Two limit switches hang over a tilting shaft, just outside a 120 mm square yoke leg. Each needs an arm that holds it: one arm on the leg's front face, one on its rear face, and I want one shape for both.

Distances run outward from the leg's outer face, heights from the shaft's axis. The switch body stands from 62 to 102 mm out and from 100 to 166 mm high. It has two tapped M5 holes at 70 and 94 mm out, 152 mm high, and lies against the arm's inner side, flush with the leg's face. A bearing block below reaches 65 mm high. A chain runs 214 mm out. The switch weighs 0.25 kg and its lever pushes with a few newtons. Eight arms a year.

Almost no force acts here, but the switch must stay in place relative to the shaft. A flat arm, 10 mm thick, welded to the leg does that. It is laser cut from S235. Being flat with plain through holes, it serves either face of the leg, the same way round.

An 18 mm high strip overlaps the leg by 95 mm for the weld and runs 183 mm outward, which leaves the chain clear. Behind the switch it widens to a pad from 10 to 105 mm out and from 88 to 165 mm high, so nearly the whole body is backed. The pad's lower edge stays 23 mm above the bearing block.

Two 5.5 mm holes take the M5 screws from outside, where a key can reach them. The strip's outer end has a small tab, 8 mm wide, that points 20 mm down.

The part in build123d (millimetres):

```python
"""Switch arm. x counts from the middle of the yoke, so the leg's outer face is x = 680; y is the height over the shaft's axis, and z the thickness."""

import math
from typing import NamedTuple
from build123d import *

ARM_X, ARM_Z, ARM_T = (585, 863), (110, 128), 10
ARM_PAD_X, ARM_PAD_Z, ARM_TAB = (690, 785), (88, 165), (8, 20)
TILT_SWITCH_X = 762
TILT_SWITCH_Z = 128
Z = Vector(0, 0, 1)
ON_BASE = (Align.CENTER, Align.CENTER, Align.MIN)
CLEAR = {3: 3.4, 4: 4.5, 5: 5.5, 6: 6.6, 8: 9, 10: 11, 12: 13.5, 14: 15.5, 16: 17.5}


class Bore(NamedTuple):
    """A drilled hole: its mouth, the way in, size and depth. With a pitch it is tapped so deep."""

    at: Vector
    way: Vector
    d: float
    deep: float
    pitch: float = 0
    blind: bool = False

    @property
    def core(self):
        return round((self.d - self.pitch) * 10 + 0.01) / 10

    @property
    def drill_depth(self):
        return self.deep + math.ceil(3 * self.pitch) * self.blind


def drilled(spots, way, size, deep):
    return [Bore(Vector(spot), way, size, deep) for spot in spots]


ARM_HOLES = drilled([(TILT_SWITCH_X + i * 12, TILT_SWITCH_Z + 24, ARM_T) for i in (-1, 1)], -Z, CLEAR[5], ARM_T)


def cut_holes(holes):
    for hole in holes:
        with Locations(Plane(hole.at, z_dir=hole.way)):
            Cylinder(hole.d / 2, hole.deep, align=ON_BASE, mode=Mode.SUBTRACT)
            if hole.blind:
                Cylinder(hole.core / 2, hole.drill_depth, align=ON_BASE, mode=Mode.SUBTRACT)
                with Locations((0, 0, hole.drill_depth)):
                    Cone(hole.core / 2, 0, 0.3 * hole.core, align=ON_BASE, mode=Mode.SUBTRACT)


def block(x, y, z, mode=Mode.ADD):
    """A box between two values on each axis."""
    with Locations((sum(x) / 2, sum(y) / 2, sum(z) / 2)):
        Box(abs(x[1] - x[0]), abs(y[1] - y[0]), abs(z[1] - z[0]), mode=mode)


with BuildPart() as arm:
    block(ARM_X, ARM_Z, (0, ARM_T))
    block(ARM_PAD_X, ARM_PAD_Z, (0, ARM_T))
    block((ARM_X[1] - ARM_TAB[0], ARM_X[1]), (ARM_Z[0] - ARM_TAB[1], ARM_Z[0]), (0, ARM_T))
    cut_holes(ARM_HOLES)

result = arm.part
```
